Dishes on a rocking tray need a surface that grips them when wet. The tray tilts 20° each way, with the slope along x; users push dishes in along y. The covering is lifted out for washing, and meets buffer, stain, water and 70% ethanol at 4 to 65 °C.

From the tray's centre, the flat floor reaches x ±138 and y ±178. Posts 6 mm thick stand at x ±128, y ±165. Four screw heads, 8 mm across and 3.1 mm high, lie at x −59 and 8, y −76 and 20, and dishes must not rest on them. Up to 7 kg stands on it. Make 1,000 a year.

Ribbed EPDM matting suits water, ethanol and the temperatures, and can be cut from the roll without a mould. The ribs run along y: across the slope, where grip is needed, and in line with the way dishes are pushed in.

The matting is 3.6 mm thick, with a base of 2 mm, to stand above the 3.1 mm screw heads. Rubber sheet of this thickness commonly varies by ±0.3 mm; at its thinnest, 3.3 mm, the matting still stands 0.2 mm above the heads. Matting of 3.2 mm would be too thin: a roll of 2.9 mm would leave the heads 0.2 mm proud, with dishes resting on them. Holes of 16 mm leave 4 mm round each head, so the mat drops into place without careful aim.

The length is 86 ribs of 3.2 mm, 275.2 mm, so the cut falls between ribs and leaves 0.4 mm at each end of the flat floor. The width is 354 mm. Corner notches of 22.4 x 23 mm clear the posts by at least 8 mm on the inside; 22.4 mm is seven ribs, again a cut between ribs.

CAD program (FreeCAD, mm):

```python
"""Lower mat."""

import FreeCAD as App
import Part
from FreeCAD import Vector

TRAY_SCREWS = [(x, y) for x in (-59, 8) for y in (-76, 20)]
MAT_W, MAT_T, MAT_BASE, RIBS, RIB_PITCH, RIB_LAND = 354, 3.6, 2, 86, 3.2, 0.4
MAT_L, NOTCH_L, NOTCH_W, NOTCH_R, MAT_HOLE = RIBS * RIB_PITCH, 7 * RIB_PITCH, 23, 1.5, 16


def matting():
    """The section of ribbed matting, as it comes off the roll."""
    points = [(-MAT_L / 2, 0), (-MAT_L / 2, MAT_BASE)]
    for i in range(RIBS):
        x = (i - (RIBS - 1) / 2) * RIB_PITCH
        points += [
            (x - (RIB_PITCH - RIB_LAND) / 2, MAT_BASE),
            (x - RIB_LAND / 2, MAT_T),
            (x + RIB_LAND / 2, MAT_T),
            (x + (RIB_PITCH - RIB_LAND) / 2, MAT_BASE),
        ]
    points += [(MAT_L / 2, MAT_BASE), (MAT_L / 2, 0), (-MAT_L / 2, 0)]
    return Part.Face(Part.makePolygon([Vector(x, 0, z) for x, z in points]))


holes = TRAY_SCREWS

section = matting().translated(Vector(0, -MAT_W / 2, 0))
mat = section.extrude(Vector(0, MAT_W, 0))

cutters = []
for x in (-MAT_L / 2, MAT_L / 2):
    for y in (-MAT_W / 2, MAT_W / 2):
        notch = Part.makeBox(2 * NOTCH_L, 2 * NOTCH_W, MAT_T, Vector(x - NOTCH_L, y - NOTCH_W, 0))
        upright = [e for e in notch.Edges if e.BoundBox.ZLength > MAT_T / 2]
        cutters.append(notch.makeFillet(NOTCH_R, upright))
for x, y in holes:
    cutters.append(Part.makeCylinder(MAT_HOLE / 2, MAT_T, Vector(x, y, 0)))

result = mat.cut(cutters).removeSplitter()
Part.show(result)
```
